- Job: close the back of an electric muffle furnace over its live 230 V heater terminals. It comes off whenever a heater is changed.
- Datum: x from the centre, z from the bench. All seats lie in one upright plane.
- Side panels: fixing points x ±183, z 100, 245 and 390.
- Top cover: x ±100, z 395.
- Base: x ±140, z 80. The mains inlet and switch below reach up to z 69.3.
- Screws at all these points: 4.2 mm tapping screws, driven from behind.
- Exhaust tube: 20 mm across, at x 0, z 317; it passes through and ends 4 mm behind the seats. It is ceramic and must not be loaded.
- Earth connection: M4, x −120, z 165, on the inside.
- Room: x ±192.5, z up to 405.
- The terminals end 27 mm in front of the seats. Cooling air must leave at the furnace's top, not here.
- Quantity: 1,500 a year. Load: knocks only.

Every seat lies in one plane and the neighbours bring their own flanges, so a flat blank is enough. It is laser cut from 1 mm stainless 304, 381 x 331 mm, with no bends.

It has no vents. An opening here would give access to the terminals, which end only 27 mm inside, and would let cooling air out before it reaches the top.

Ten 4.5 mm holes take the screws round the edge, and all of them are reached from behind when a heater is changed. The lower edge stands at z 72, 2.7 mm above the mains inlet, so the inlet and switch stay in place when the panel comes off.

The exhaust hole is 23 mm, which leaves 1.5 mm round the ceramic tube, so the panel does not press on it. A 4 mm hole takes a clinched earth stud, because a panel that comes off needs its own earth lead. The corners are rounded to 2 mm for the hands that lift it away.

The model, in FreeCAD:

```python
"""Rear panel. Without vents: it covers the heater terminals, and sends the cooling air to the top."""

import FreeCAD as App
import Part
from FreeCAD import Vector

WIDTH, DEPTH, HEIGHT = 385, 330, 405
SHEET = 1
SIDE_X = WIDTH / 2
REAR_Y = DEPTH - SHEET
REAR_BOTTOM = 72
CLEAR = 4.5
AXIS_Z = 285
EXHAUST = (0, 32)
EXHAUST_D = 20
REAR_EARTH = (-120, 165)
Y = Vector(0, 1, 0)
SIDES = (-1, 1)

REAR_SCREWS = [(s * x, z) for s in SIDES for x, z in ((183, 100), (183, 245), (183, 390), (100, 395), (140, 80))]


def holes(places, d, depth=10):
    return [Part.makeCylinder(d / 2, depth, Vector(x, DEPTH - depth / 2, z), Y) for x, z in places]


panel = Part.makeBox(2 * (SIDE_X - 2), SHEET, HEIGHT - 2 - REAR_BOTTOM, Vector(-SIDE_X + 2, REAR_Y, REAR_BOTTOM))
panel = panel.makeFillet(2, [e for e in panel.Edges if abs(e.Length - SHEET) < 1e-6])
panel = panel.cut(
    holes(REAR_SCREWS, CLEAR)
    + holes([(EXHAUST[0], AXIS_Z + EXHAUST[1])], EXHAUST_D + 3)
    + holes([REAR_EARTH], 4)
)

result = panel
Part.show(result)
```
